A drone's camera turret rides up and down on two guide rods, and this piece is the lower of the two decks that carry its pan bearings. From the pan axis, with x pointing aft, the 12 mm rods stand at x 100, y ±120, in plain bushes of 14 mm outside diameter. The bearing housing has a 58 mm pilot, 5 mm long, and four M4 screws on an 86 mm circle. Four posts with M6 ends join the decks at (66, ±66) and (138, ±42). An 8 mm lead screw passes freely at x 155, and a bulkhead stands at x 200. The upper deck carries the turret's weight; this one steadies the pan shaft, which pushes sideways with about 1.3 kN in a drifting landing. The stroke is 150 mm. Yearly need: 40.

Everything mates in one plane, so a flat plate does it: 6 mm 6061-T6, laser-cut, then tapped and reamed in a jig so that the two rod seats agree with the pan bore. Six millimetres takes the housing's whole 5 mm pilot. The shaft's sideways push goes through that pilot into the bore, with 1,300/(58 × 5) = 4.5 MPa, so the M4 screws needn't carry it.

The outline is a band drawn tightly round what it must hold: 58 mm radius about the pan axis, 16 mm about each rod and 14 mm at the two aft corners. That leaves 9 mm of metal round each bush and ends at x 173, clear of the bulkhead. The lead screw gets a 12 mm hole, 2 mm clear all round. A 60 mm hole between screw and bearing takes out metal that carries little.

The model, in build123d:

```python
"""Lower carriage."""

import math
from build123d import *

SIDES = (-1, 1)  # left, right
CLEAR = {3: 3.4, 4: 4.5, 5: 5.5, 6: 6.6, 8: 9, 10: 11, 12: 13}
HOUSING_PILOT = 58
HOUSING_PCD = 86
CARRIAGE_T = 6
GUIDE = (100, 120)
GUIDE_BUSH = (12, 14, 9, 20)
LEAD_X = 155
POSTS = [(x, s * y) for x, y in ((66, 66), (138, 42)) for s in SIDES]
CONTROLLER_X = 98
Z = Vector(0, 0, 1)


def polar(radius, degrees):
    return radius * math.cos(math.radians(degrees)), radius * math.sin(math.radians(degrees))


def ring_of(diameter, count, start=45):
    return [polar(diameter / 2, start + k * 360 / count) for k in range(count)]


def plate(outline, thickness, holes=()):
    """holes: x, y, diameter."""
    with BuildPart() as part:
        with BuildSketch():
            add(outline)
            for x, y, d in holes:
                with Locations((x, y)):
                    Circle(d / 2, mode=Mode.SUBTRACT)
        extrude(amount=thickness, dir=Z)
    return part.part


def hull(*circles):
    """The face that a band round circles (x, y, radius) encloses; they are listed anticlockwise."""
    def touch(a, b):
        run = Vector(b[0] - a[0], b[1] - a[1])
        way = math.degrees(math.atan2(run.Y, run.X) - math.acos((a[2] - b[2]) / run.length))
        return way, *(Vector(c[0], c[1]) + Vector(*polar(c[2], way)) for c in (a, b))
    runs = [touch(a, b) for a, b in zip(circles, circles[1:] + circles[:1])]
    edges = []
    for c, (w0, _, p), (w1, q, r) in zip(circles, runs[-1:] + runs, runs):
        middle = Vector(c[0], c[1]) + Vector(*polar(c[2], w0 + (w1 - w0) % 360 / 2))
        edges += [Edge.make_three_point_arc(p, middle, q), Edge.make_line(q, r)]
    return Face(Wire(edges))


holes = [(LEAD_X, 0, 12), (CONTROLLER_X, 0, 60)]

gx, gy = GUIDE
outline = hull((0, 0, 58), (gx, -gy, 16), (LEAD_X + 4, -40, 14), (LEAD_X + 4, 40, 14), (gx, gy, 16))
shared = [(0, 0, HOUSING_PILOT), *((x, y, 4) for x, y in ring_of(HOUSING_PCD, 4)), *((x, y, CLEAR[6]) for x, y in POSTS), *((gx, s * gy, GUIDE_BUSH[1]) for s in SIDES)]

result = plate(outline, CARRIAGE_T, shared + holes)
```
